Behind the dark face of a robot, coloured lamps must show as two evenly lit eye rings, each with two small glints. This part spreads that light. Datum (mm): face centre, x sideways, z up; depths are measured inward from the face's outer skin, which curves back 6.4 at x ±21.

The smoked visor ends at depth 1.2. A black mask lies from 1.3 to 2.6. Its two windows are ellipses of 14.4 × 18.4, centred at x ±12.8, with tops leaning 18° toward each other. Black pupils of 11.4 × 15.4 sit centrally in them, in the same layer, and are bonded to this part. Each has holes of 2.8 at x 10.4, z 3.4 and of 1.6 at x 13, z 1.7, mirrored on the other side.

The mask's light-tight pocket, into which this part is bonded, is at least 42.7 × 21.7, with corners of radius 9.1. The lamps' board lies about 11 behind this part at the eyes. No load beyond handling; indoors. One per robot, 100,000 a year.

Light has to be scattered and also carried forward through the mask, so one moulding in milky polycarbonate does both.

Its base is a curved plate, 42.4 × 21.2 mm and 1.25 mm thick, that follows the face just behind the mask. One plate for both eyes keeps the rings in register and gives the pupils something to be bonded to.

The gap between pupil and window is 1.5 mm wide. A ring of 1.3 mm fills it with 0.1 mm free on either side. Dots of 2.6 and 1.4 mm pass through the holes in the pupils with the same clearance.

Rings and dots rise 1.35 mm from the plate and end at depth 1.3 mm, level with the mask's front and 0.1 mm behind the visor. The light thus leaves at the surface and is not shaded by the edges of the windows.

Without draft, the walls of rings, dots and plate, which stand up to 2.3 mm along the mould's pull, could stick in the mould. They therefore have 1°, narrowing toward the visor. Rings and dots have the sizes above where they leave the curved plate; the draft takes at most 0.04 mm off a side and leaves the clearances at least as large. Measured from one flat plane, it would take 0.14 mm off a side near the nose and make the rings uneven. The plate's edge can taper from one plane: this leaves up to 0.3 mm a side in the mask's pocket, and the rings locate the part in the windows.

The model, in FreeCAD:

```python
"""Eye diffuser. A milky plate whose rings and dots stand up through the mask and the pupils.

The origin lies inside the head, 31 behind the face centre; the face looks along -y.
"""

import math
import FreeCAD as App
import Part
from FreeCAD import Vector

DRAFT = 1  # degrees, on all walls along the mould's pull
SEAT = 0.05
HEAD_HALF = 29.2
HEAD_FRONT = 31
HEAD_BACK = 33.5
HEAD_TOP = 28
HEAD_UNDER = 32
HEAD_FULL, HEAD_QUARTERS = 2.5, (2.3, 2.7, 2.5, 2.25)
VISOR_THICK = 1.2
DISH_Y = -11
MASK_BACK = 2.6
DIFFUSER_BACK = 3.9
EYE_X, EYE_SIZE, EYE_TILT, EYE_RING = 12.8, (5.8, 7.8), 18, 1.3
GLINTS, DIFFUSER_SIZE = [((10.4, 3.4), 2.6), ((13, 1.7), 1.4)], (42.5, 21.5, 9)
EYE_BOARD_Y = -13
SIDES = (1, -1)


def quarter(a, b, full_a, full_b, count):
    """Evenly spaced points from (a, 0) to (0, b). Fullness 2 is an ellipse, 8 nearly square."""
    fine = [(a * math.cos(t) ** (2 / full_a), b * math.sin(t) ** (2 / full_b)) for t in (k * math.pi / 600 for k in range(300))] + [(0, b)]
    run = [0]
    for p, q in zip(fine, fine[1:]):
        run.append(run[-1] + math.dist(p, q))
    points = []
    for k in range(count):
        s = run[-1] * k / count
        i = max(j for j, length in enumerate(run) if length <= s)
        part = (s - run[i]) / (run[i + 1] - run[i])
        points.append(tuple(p + (q - p) * part for p, q in zip(fine[i], fine[i + 1])))
    return points + [(0, b)]


def oval(quarters, count, start=0):
    """A closed outline from four quarters, anticlockwise, count points in each."""
    q = [quarter(*sizes, count) for sizes in quarters]
    points = [*q[0][:-1], *((-u, v) for u, v in q[1][:0:-1]), *((-u, -v) for u, v in q[2][:-1]), *((u, -v) for u, v in q[3][:0:-1])]
    return points[start:] + points[:start]


def ring(points):
    curve = Part.BSplineCurve()
    curve.interpolate(Points=points, PeriodicFlag=True, Parameters=[float(k) for k in range(len(points) + 1)])
    return Part.Wire([curve.toShape()])


def lofted(loops):
    """A smooth solid through level loops of points."""
    return Part.makeLoft([ring(loop) for loop in loops], True, False, False, 8)


def head_body(grow=0.0):
    """The head within its outer skin, lofted from side to side; a negative grow gives the surface at that depth."""
    spans = [(HEAD_BACK, HEAD_TOP), (HEAD_FRONT, HEAD_TOP), (HEAD_FRONT, HEAD_UNDER), (HEAD_BACK, HEAD_UNDER)]
    side = oval([(a + grow, b + grow, full, full) for (a, b), full in zip(spans, HEAD_QUARTERS)], 8, 27)
    loops = []
    for turn in (math.radians(7.8 * k) for k in range(-10, 11)):
        r = (abs(math.sin(turn)) ** HEAD_FULL + math.cos(turn) ** HEAD_FULL) ** (-1 / HEAD_FULL)
        loops.append([Vector(r * math.sin(turn) * (HEAD_HALF + grow), r * math.cos(turn) * u, r * math.cos(turn) * v) for u, v in side])
    return lofted(loops)


def plate_y(x, z):
    """Where the front of the plate lies at x, z."""
    half, front, high = (size - MASK_BACK - SEAT for size in (HEAD_HALF, HEAD_FRONT, HEAD_TOP if z > 0 else HEAD_UNDER))
    size, full = (1 - (abs(x) / half) ** HEAD_FULL) ** (1 / HEAD_FULL), HEAD_QUARTERS[1 if z > 0 else 2]
    return -front * size * (1 - (abs(z) / high / size) ** full) ** (1 / full)


def drafted(middle, a, b, turn=0, draft=DRAFT):
    """An elliptic prism along the mould's pull, of full size where it leaves the curved plate.

    It narrows toward the visor; a negative draft widens it.
    """
    (x, z), turn, loops = middle, math.radians(turn), ([], [])

    def place(p, q, y):
        return Vector(x + p * math.cos(turn) - q * math.sin(turn), y, z + p * math.sin(turn) + q * math.cos(turn))

    for u, v in ((math.cos(t), math.sin(t)) for t in (k * math.pi / 16 for k in range(32))):
        foot = place(a * u, b * v, 0)
        for loop, y in zip(loops, (DISH_Y, -HEAD_FRONT - 2)):
            more = (y - plate_y(foot.x, foot.z)) * math.tan(math.radians(draft)) / math.hypot(b * u, a * v)
            loop.append(place((a + more * b) * u, (b + more * a) * v, y))
    return lofted(loops)


def eye_prism(side, grow=0.0, draft=DRAFT):
    return drafted((side * EYE_X, 0), EYE_SIZE[0] + grow, EYE_SIZE[1] + grow, side * EYE_TILT, draft)


def glints(side):
    return [drafted((side * x, z), d / 2, d / 2) for (x, z), d in GLINTS]


def diffuser_prism(taper):
    wires = []
    for depth in (0, HEAD_FRONT / 2):
        less = depth * math.tan(math.radians(taper))
        y, r = EYE_BOARD_Y - 3 - depth, DIFFUSER_SIZE[2] - less
        x, z = (size / 2 - DIFFUSER_SIZE[2] for size in DIFFUSER_SIZE[:2])
        corners = []
        for k, (i, j) in enumerate(((1, 1), (-1, 1), (-1, -1), (1, -1))):
            angles = [math.radians(90 * k + turn) for turn in (0, 45, 90)]
            corners.append([Vector(i * x + r * math.cos(t), y, j * z + r * math.sin(t)) for t in angles])
        edges = []
        for corner, following in zip(corners, corners[1:] + corners[:1]):
            edges.append(Part.Arc(*corner).toShape())
            edges.append(Part.LineSegment(corner[2], following[0]).toShape())
        wires.append(Part.Wire(edges))
    return Part.makeLoft(wires, True, True)


parts = []
for s in SIDES:
    parts.append(eye_prism(s, EYE_RING).cut(eye_prism(s, draft=-DRAFT)))
    parts.extend(glints(s))
lights = parts[0].multiFuse(parts[1:]).common(head_body(-VISOR_THICK - 0.1))

diffuser = diffuser_prism(DRAFT).common(head_body(-MASK_BACK - SEAT))
diffuser = diffuser.fuse(lights)
diffuser = diffuser.cut(head_body(-DIFFUSER_BACK))

result = diffuser
Part.show(result)
```
